Two side walls carry the head and jaw of a tabletop robot face. Ten a year. Positions are mm behind the face / above the table.
- Front plate: back at 9, slot 4.2 × 20.2 centred 26 up.
- Base plate: 4 thick, on the table, with 20 wide tabs at 92 and 150. It and the front plate are cemented to the walls.
- Head plate: rests 145 up, back at 57. Its brackets take M3 at 68/163 and 68/241.
- Jaw: M3 pivot 62/135, M3 stop 67.5/87.3.
- Right wall only: jaw servo, case 22.5 × 12 centred at 107.25/90, M2 lugs 28 apart.
- M12 glands: left 90/54, right 108/125.
- Leads cross near 93/175 and 17/2; one is tied at 42/100.
- Load: 30 N sideways, 197 up, shared by both.
- Back edge within 205. The works should stay visible.

Everything here is a flat pattern of holes, and the works must show, so the wall is laser-cut from 4 mm clear acrylic. One outline serves both sides. Each wall then has a gland hole to spare, and the left one an unused servo window, but there is a single drawing and no wrong hand to cut.

The front edge steps back to form the ledge for the head plate. The rear edge slopes from 178 mm at the foot to a narrower top at 257 mm, so the material is where bending is greatest. The weakest section is at the foot, between the notches for the base plate. With 15 N acting 193 mm above it, about 115 mm of width remains: 2,895 / 306 mm³ = 9.5 MPa.

A tab enters the front plate, and two notches in the bottom edge sit over the base plate's tabs. Cement fixes both joints, and the sum above counts on it. The cut wall is annealed at 80 °C first, or the cement would craze its laser-cut edges. A 26 × 66 mm rounded window passes the upper leads. A 14 × 7 mm notch at the front foot lets one lead run under the wall along the table.

CAD program (CadQuery, mm):

```python
"""Upright. One side of the neck."""

import math
import cadquery as cq

THIN, THICK = 3, 4  # cast acrylic; slots follow the thickness of the batch
PLAY = 0.2  # of a tab in its slot
M2_HOLE, M3_HOLE = 2.2, 3.3
TAB_CHAMFER = 0.5
SERVO_MID = 5.25  # from the shaft to the middle of the case
SERVO_WINDOW = (23, 12.5)
SERVO_HOLES = 28
FACE_STANDOFF = 50
REAR_Y = THIN + FACE_STANDOFF
BACK_Y = REAR_Y + THICK
REAR_BOTTOM = 145
SHOULDER_Y = 5  # far enough forward for the head to stand on a slope of 11 degrees
UPRIGHT_FRONT, UPRIGHT_BACK, UPRIGHT_TOP = SHOULDER_Y + THICK, 178, 257
LEAD_NOTCH = (14, 7)  # lets a lead pass under the upright
UPRIGHT_EDGE = [(UPRIGHT_BACK, 0, 2), (UPRIGHT_BACK, 24, 20), (98, UPRIGHT_TOP, 16), (BACK_Y, UPRIGHT_TOP, 2), (BACK_Y, REAR_BOTTOM),
                (41, REAR_BOTTOM, 6), (UPRIGHT_FRONT, 111, 10)]  # the rear plate stands on its step
SHOULDER_TAB_Z, STAND_TAB = 26, 20
BASE_TABS = (92, 150)
GLANDS, GLAND_HOLE = {-1: (90, 54), 1: (108, 125)}, 12.3  # supply at the left, serial line at the right
UPRIGHT_WINDOW = (95, 175, 26, 66)
LEAD_TIE = (42, 100)
LEAD_TIE_HOLES = 8
BRACKET_HOLE = 11
BRACKET_Z = (163, 241)
JAW_Y = 62
JAW_Z = 135
JAW_STOP = 33
STOP_D = 6
STOP_ALONG = 20
JAW_SERVO = (102, 90)
ARM_EDGE = [(THIN, 78), (26, 78, 14), (JAW_Y + 6, JAW_Z - 3), (JAW_Y - 4, JAW_Z + 5), (28, 107, 12), (THIN, 107)]
SIDES = (-1, 1)


def polar(r, degrees, about=(0, 0)):
    return about[0] + r * math.cos(math.radians(degrees)), about[1] + r * math.sin(math.radians(degrees))


def pair(x, y, about=(0, 0)):
    return [(about[0] + s * x, about[1] + y) for s in SIDES]


def outline(corners):
    """A plate through corners (x, y), or (x, y, radius) where they are rounded."""
    plate = cq.Workplane("XY").polyline([c[:2] for c in corners]).close().extrude(THICK)
    for x, y, *radius in corners:
        if radius:
            plate = plate.edges(cq.selectors.NearestToPointSelector((x, y, THICK / 2))).fillet(radius[0])
    return plate


def rounded_window(x, y, width, height, radius):
    return (
        cq.Workplane("XY")
        .box(width, height, THICK, centered=(True, True, False))
        .edges("|Z").fillet(radius)
        .translate((x, y, 0))
    )


def tab(length, width):
    """A tab along +x, with a lead-in at its end."""
    w, c = width / 2, TAB_CHAMFER
    return outline([(0, -w), (length - c, -w), (length, c - w), (length, w - c), (length - c, w), (0, w)])


def jaw_stop():
    """The centre of a stop that the rear edge of a jaw arm meets."""
    (y0, z0, _), (y1, z1) = ARM_EDGE[1:3]
    slope = math.degrees(math.atan2(z1 - z0, y1 - y0))
    y, z = polar(STOP_D / 2, slope - 90, polar(STOP_ALONG, slope, (y0 - JAW_Y, z0 - JAW_Z)))
    return polar(math.hypot(y, z), math.degrees(math.atan2(z, y)) + JAW_STOP, (JAW_Y, JAW_Z))


notch_y, notch_z = UPRIGHT_FRONT + LEAD_NOTCH[0], LEAD_NOTCH[1]
servo_middle = (JAW_SERVO[0] + SERVO_MID, JAW_SERVO[1])

result = (
    outline([(UPRIGHT_FRONT, notch_z), (notch_y, notch_z, 3), (notch_y, 0), *UPRIGHT_EDGE])
    .union(tab(THICK, STAND_TAB).rotate((0, 0, 0), (0, 0, 1), 180).translate((UPRIGHT_FRONT, SHOULDER_TAB_Z, 0)))
    .faces(">Z").workplane(origin=(0, 0, 0))
    .pushPoints([(y, 0) for y in BASE_TABS])
    .rect(STAND_TAB + PLAY, 2 * THICK + PLAY).cutThruAll()
    .pushPoints([(JAW_Y, JAW_Z), jaw_stop(), *[(BACK_Y + BRACKET_HOLE, z) for z in BRACKET_Z]])
    .hole(M3_HOLE)
    .pushPoints(pair(SERVO_HOLES / 2, 0, servo_middle)).hole(M2_HOLE)
    .pushPoints(pair(LEAD_TIE_HOLES / 2, 0, LEAD_TIE)).hole(M3_HOLE)
    .pushPoints(list(GLANDS.values())).hole(GLAND_HOLE)
    .cut(rounded_window(*servo_middle, *SERVO_WINDOW, 0.5))
    .cut(rounded_window(*UPRIGHT_WINDOW, 10))
)
```
